Design the outer half of a toy robot's right shin, 100,000 a year. It closes at a flat seam against an inner half and hides a gearbox that carries the robot's weight. The shell itself takes only a child's grip, up to 30 N. Datum: the seam plane, the floor, and the body's middle fore and aft.

Two spigots of the shoe, 4.85 mm across, cross the seam 9.2 mm up, at 27.8 mm ahead and 29 mm behind. The gearbox fills the space inward of the seam there. The inner half has 1.8 mm pegs, 2.8 mm long, at 23.5 ahead, 21.3 up and at 26.4 behind, 20.2 up.

The shoe's rim is 9.8 mm high in the middle and 15.6 mm at toe and heel. The torso's underside is 32.2 mm up at the seam and rises outward by 0.435 mm a mm. The shoe will be notched for trim. In a stride the leg rises 0.6 mm. The gearbox's two lugs stand up through the leg's top and carry the hip links; the top stays open for them between 19 mm ahead and 10.6 mm behind, up to 6.3 mm outward.

With the weight in the gearbox, this can be a plain ABS shell, 1.5 mm thick and moulded with the draw square to the seam.

Two eyes, 7.2 mm across and 1.8 mm thick, hang from the lower edge onto the shoe's spigots. They lie against the seam, where the gearbox's eyes meet them, so the shoe's fastening clamps the leg too and it needs no screws of its own. Higher up, two 1.9 mm holes take the inner half's pegs.

The top is cut parallel to the torso's underside, 1.15 mm below it. When the leg rises 0.6 mm in a stride, about half a millimetre is left. A 1.2 mm deck shuts the open top and is notched only where the gearbox's lugs pass.

The lower edge follows the shoe's rim with a 0.06 mm gap. Three round ornaments straddle that edge. They are hollowed from behind to 1.6 mm at the face, since solid discs would sink.

The model, in build123d:

```python
"""Right leg outer."""

import math
from functools import cache
from itertools import accumulate
from build123d import *

DRAFT = 0.7  # degrees, on bosses, ribs and pockets
LEAN = 0.016  # draft of the shells at their seams, mm a mm


def oval(angle, n):
    """A point of the unit oval of fullness n: 2 is a circle, 6 nearly a square."""
    c, s = math.cos(angle), math.sin(angle)
    r = (abs(c) ** n + abs(s) ** n) ** (-1 / n)
    return r * c, r * s


def moved_in(rings, inset, closed, ends):
    """Sections moved inward by inset, square to the surface. An "open" end keeps its plane, a "shut" one sinks."""
    axis = tuple(sum(rings[-1], Vector()) - sum(rings[0], Vector()))
    k = max(range(3), key=lambda i: abs(axis[i]))
    way = Vector(*[math.copysign(i == k, axis[k]) for i in range(3)])

    def heading(before, here, after):
        return sum(((b - a).normalized() / (b - a).length for a, b in ((before, here), (here, after)) if (b - a).length), Vector())

    out, last = [], len(rings) - 1
    for i, ring in enumerate(rings):
        count, middle, row = len(ring), sum(ring, Vector()) / len(ring), []
        for j, p in enumerate(ring):
            sides = (ring[j - 1], ring[(j + 1) % count]) if closed else (ring[max(j - 1, 0)], ring[min(j + 1, count - 1)])
            normal = heading(sides[0], p, sides[1]).cross(heading(rings[max(i - 1, 0)][j], p, rings[min(i + 1, last)][j])).normalized()
            normal *= math.copysign(1, normal.dot(p - middle))
            if i in (0, last):
                across = normal - way * normal.dot(way)
                shut = ends[i == last] == "shut"
                normal = across + way * (1 if i else -1) if shut else across / across.dot(across)
            row.append(p - normal * inset)
        out.append(row)
    return out


def lofted(rings, closed, between=1):
    """A smooth body through rings of points; between: steps from each ring to the next."""
    if between > 1:
        run = [0, *accumulate(math.sqrt(sum((q - p).length for p, q in zip(a, b))) for a, b in zip(rings, rings[1:]))]
        lines = [Edge.make_spline(list(line), parameters=run).geom_adaptor() for line in zip(*rings)]
        stations = [a + (b - a) * k / between for a, b in zip(run, run[1:]) for k in range(between)] + run[-1:]
        rings = [[Vector(line.Value(t)) for line in lines] for t in stations]
    wires = []
    for ring in rings:
        curve = Edge.make_spline(ring, periodic=closed, parameters=list(range(len(ring) + closed)))
        wires.append(Wire([curve] if closed else [curve, Edge.make_line(ring[-1], ring[0])]))
    return Solid.make_loft(wires)


@cache
def column(rows, across, side, inset=0.0, ends=("open", "open"), count=16):
    """An upright half body on one side of the seam plane, which lies square to across ("x" or "y").
    Rows: z, the two ends of the seam line, depth from the seam, fullness."""
    rings = []
    for z, start, end, depth, n in rows:
        middle, half, flat = (start + end) / 2, (end - start) / 2, []
        for k in range(count + 1):
            u, v = oval(math.pi * k / count, n)
            flat.append((middle + u * (half - min(LEAN * depth * v, half / 4)), depth * v))
        step = depth * math.pi / count
        flat = [(end + LEAN * step, -step), *flat, (start - LEAN * step, -step)]  # on past the seam, to be cut there
        rings.append([Vector(side * v, u, z) if across == "x" else Vector(u, side * v, z) for u, v in flat])
    body = lofted(moved_in(rings, inset, False, ends) if inset else rings, False)
    return (body & beyond(across, 0, side)).solid()


def plane_at(axis, at):
    """The sketch plane square to an axis: it shows (y, z) for "x", (x, z) for "y" and (x, y) for "z"."""
    return {"x": Plane.YZ.offset(at), "y": Plane.XZ.offset(-at), "z": Plane.XY.offset(at)}[axis]


def along(axis, length=1.0):
    return Vector(*[length * (axis == name) for name in "xyz"])


def block(x0, x1, y0, y1, z0, z1):
    return Solid.make_box(abs(x1 - x0), abs(y1 - y0), abs(z1 - z0), Plane((min(x0, x1), min(y0, y1), min(z0, z1))))


def beyond(axis, at, side):
    """All that lies on one side of a plane."""
    return block(*[v for name in "xyz" for v in ((at, at + side * 300) if name == axis else (-300, 300))])


def prism(outline, axis, start, end, draft=0.0):
    """A sketch drawn out along an axis; with draft it narrows toward end."""
    with BuildPart() as drawn:
        extrude(plane_at(axis, start) * outline, abs(end - start), dir=along(axis, math.copysign(1, end - start)), taper=draft)
    return drawn.part


def post(axis, at, start, end, d, draft=DRAFT):
    """A round boss, pin or hole, d across at start; it widens toward end by the draft."""
    length, frame = abs(end - start), Plane(plane_at(axis, start).from_local_coords(at), z_dir=along(axis, end - start))
    return Solid.make_cone(d / 2, d / 2 + length * math.tan(math.radians(draft)), length, frame) if draft else Solid.make_cylinder(d / 2, length, frame)


def rib(axis, u0, u1, v0, v1, start, end, draft=DRAFT):
    """A rib or pad of that section at start; it widens toward end by the draft."""
    grow = abs(end - start) * math.tan(math.radians(draft))
    (u0, u1), (v0, v1) = sorted((u0, u1)), sorted((v0, v1))
    corners = lambda g, at: Wire.make_polygon([plane_at(axis, at).from_local_coords(p) for p in ((u0 - g, v0 - g), (u1 + g, v0 - g), (u1 + g, v1 + g), (u0 - g, v1 + g))])
    return Solid.make_loft([corners(0, start), corners(grow, end)], ruled=True)


def tapered(outline, axis, start, end, grow=0.0, draft=DRAFT):
    """A ruled body through outline(grow), which widens from start toward end by the draft."""
    more = abs(end - start) * math.tan(math.radians(draft))
    return Solid.make_loft([(plane_at(axis, at) * outline(g)).face().outer_wire() for at, g in ((start, grow), (end, grow + more))], ruled=True)


def turned(profile, axis="z", at=(0, 0)):
    """A body of revolution from (radius, height) corners."""
    with BuildPart() as body:
        with BuildSketch(Plane.XZ):
            Polygon(*profile, align=None)
        revolve(axis=Axis.Z)
    return Plane(plane_at(axis, 0).from_local_coords(at), z_dir=along(axis)).location * body.part.solid()


def pad(width, height, radius=0.0, at=(0, 0), angle=0.0):
    """A rectangle with round corners, or a slot where the radius is half its height."""
    with BuildSketch() as outline:
        with Locations(Location(at, angle)):
            if not radius:
                Rectangle(width, height)
            elif 2 * radius < min(width, height) - 1e-6:
                RectangleRounded(width, height, radius)
            else:
                SlotOverall(max(width, height), min(width, height), rotation=90 * (height > width))
    return outline.sketch


def shape(corners, grow=0.0):
    """An outline through (u, v) or (u, v, radius) corners, grown all round."""
    points = [Vector(*c[:2]) for c in corners]
    count = len(points)
    turn = math.copysign(1, sum(points[k - 1].cross(points[k]).Z for k in range(count)))
    edges, marks = [], []
    for k, corner in enumerate(corners):
        into, out = (points[k] - points[k - 1]).normalized(), (points[(k + 1) % count] - points[k]).normalized()
        mitre = (into + out).cross(Vector(0, 0, turn)) / (1 + into.dot(out))
        tip, convex = points[k] + mitre * grow, math.copysign(1, turn * into.cross(out).Z)
        radius = max(corner[2] + convex * grow, 0.05) if len(corner) > 2 else 0
        reach, inward = radius * math.sqrt(max(mitre.dot(mitre) - 1, 0)), -convex * mitre.normalized()
        marks.append((tip - into * reach, tip + inward * radius * (mitre.length - 1), tip + out * reach))
    for k, (a, b, c) in enumerate(marks):
        edges.append(Edge.make_line(marks[k - 1][2], a))
        if (c - a).length > 1e-6:
            edges.append(Edge.make_three_point_arc(a, b, c))
    face = Face(Wire(edges))
    return face if face.normal_at().Z > 0 else -face


LEG_X, LEG_WALL = 17.5, 1.5
LEG_ROWS = ((7, -27.3, 30.0, 16.8, 15.3), (13, -27.5, 30.2, 16.6, 15.3), (19, -27.2, 29.6, 15.9, 15.3), (25, -25.3, 27.7, 14.8, 15.2),
            (31, -22.4, 24.6, 13.2, 14.9), (35, -19.4, 21.4, 11.9, 14.6), (39, -15.4, 17.0, 10.4, 14.2))  # z, front, back, outward, inward
LEG_FULL = {1: 3.3, -1: 3.5}


def leg_skin(side, inset=0.0):
    return column(tuple((z, front, back, out if side > 0 else inward, LEG_FULL[side]) for z, front, back, out, inward in LEG_ROWS), "x", side, inset)


def layer(region, skin):
    """What of a region lies outside a skin: it cuts a groove or recess of even depth."""
    return region.cut(skin)


LEG_TOP = 23.45
LEG_SLOPE = 0.435
PEG_D, PEG_L, SOCKET_D = 1.8, 2.8, 4.0


def peg_hole(axis, at, start, way, play=0.1):
    return post(axis, at, start, start + way * (PEG_L + 0.7), PEG_D + play, 0)


MOTOR_X = 14
MOTOR_FLATS = 15.1
CRADLE_T = 1.2
FOOT_SCREWS, FOOT_EYE_D, FOOT_EYE_T, FOOT_SPIGOT_D = [(-27.8, 9.2), (29, 9.2)], 7.2, 1.8, 4.85
SOLE_Z = 3.5
TOE_CAP_Z = 15.6
WELT_Z = 9.8
SHOE_SIDE = [(-40, SOLE_Z), (-40, TOE_CAP_Z), (-24.5, TOE_CAP_Z, 5), (-18.5, WELT_Z, 3), (20.5, WELT_Z, 3), (27, TOE_CAP_Z, 4), (40, TOE_CAP_Z), (40, SOLE_Z)]
INSTEP, INSTEP_DEEP = [(-40, 8), (-40, 19.4), (-22, 19.4, 8), (-15.2, 8)], 0.45
SHIN_BADGE = (7.5, 2, 24.2)  # length, height, z
ORNAMENTS = [(-16.4, 9.8, 7.6, 14.0, 17.9), (-0.8, 9.25, 9.0, 15.1, 18.7), (14.8, 9.8, 7.6, 14.6, 18.1)]  # y, z, diameter, back, face
LEG_PEGS = [(-23.5, 21.3), (26.4, 20.2)]
LEG_DECK, LEG_DECK_NOTCH = (29.3, 30.5), (-19, 10.6, 6.3)
LEAD_Y, LEAD_Z, LEAD_GAP, CRADLE_SIDE = -8, 22, 0.75, MOTOR_X - MOTOR_FLATS / 2 - 0.08 - CRADLE_T  # for the inner half only, where a rib clamps the motor's leads to the gearbox


def shoe_side(side, grow=0.0, draft=0.6):
    """All below the shoe's rim, on which the leg stands."""
    return tapered(lambda g: shape(SHOE_SIDE, g), "x", 0, side * 21, grow, draft)


def over_leg(grow=0.0):
    """All above the slanted top of the leg."""
    return prism(shape([(x, LEG_TOP + LEG_SLOPE * (LEG_X + x) - grow) for x in (-25, 25)] + [(25, 60), (-25, 60)]), "y", -40, 40)


def leg_eyes(side, grow=0.0):
    """Eyes that hang from the leg onto the shoe's spigots, on both sides of the gearbox's."""
    start = 0 if side > 0 else MOTOR_X - LEG_X - 0.05
    eyes = []
    for y, z in FOOT_SCREWS:
        way = math.copysign(1, y)
        eyes += [post("x", (y, z), start + side * (FOOT_EYE_T + grow), start, FOOT_EYE_D + 2 * grow),
                 rib("x", y - way * (1.3 - grow), y - way * (4 + grow), z, TOE_CAP_Z + 1.2, start + side * (FOOT_EYE_T + grow), start)]
    return eyes


def ornament(y, z, d, back, face):
    r = d / 2
    return turned([(0, back), (r, back), (r - 0.06, face - 0.9), (r - 0.3, face - 0.3), (r - 0.9, face), (0, face)], "x", (y, z))


def leg_shell(side):
    start = 0 if side > 0 else MOTOR_X - LEG_X - 0.05
    inside = [post("x", at, 0, side * 20, SOCKET_D if side > 0 else PEG_D + 1.3) for at in LEG_PEGS]
    inside += [rib("x", y, 1.3 * y, z - 1.2, z + 1.2, 0, side * 20) for y, z in LEG_PEGS]
    inside += [rib("x", y - math.copysign(4, y), 1.3 * y, TOE_CAP_Z - 1.5, TOE_CAP_Z + 1.3, start, side * 20) for y, z in FOOT_SCREWS]
    if side > 0:
        y0, y1, deep = LEG_DECK_NOTCH
        inside.append(rib("x", -30, 30, *LEG_DECK, 0, 20, 0.55).cut(rib("x", y0, y1, 25, 35, deep, 0)))
    else:
        inside.append(rib("x", LEAD_Y - 0.6, LEAD_Y + 0.6, LEAD_Z - 2, LEAD_Z + 2, CRADLE_SIDE - LEAD_GAP - LEG_X, -20))
    length, height, z = SHIN_BADGE
    with BuildPart() as shell:
        add(leg_skin(side))
        add(layer(tapered(lambda g: shape(INSTEP, g), "x", 0, side * 20, 0, 0.6), leg_skin(side, INSTEP_DEEP)), mode=Mode.SUBTRACT)
        add(prism(pad(length, height, height / 2, (0, z)), "y", -24.8, -30) & leg_skin(side, -0.3))
        add(leg_skin(side, LEG_WALL).cut(*inside), mode=Mode.SUBTRACT)
        add([shoe_side(side, 0.06), over_leg()], mode=Mode.SUBTRACT)
        add(leg_eyes(side))
        add([post("x", at, -8, 8, FOOT_SPIGOT_D + 0.1, 0) for at in FOOT_SCREWS], mode=Mode.SUBTRACT)
    return shell.part


@cache
def make_left_leg_outer():
    with BuildPart() as shell:
        add(leg_shell(1))
        add([ornament(*row) for row in ORNAMENTS])
        add([post("x", (y, z), face - 1.6, back - 2.5, d - 3, 3) for y, z, d, back, face in ORNAMENTS], mode=Mode.SUBTRACT)
        add([peg_hole("x", at, 0, 1) for at in LEG_PEGS], mode=Mode.SUBTRACT)
    return shell.part


part = make_left_leg_outer()

with BuildPart() as mirrored:
    add(part.mirror(Plane.YZ))

result = mirrored.part
```
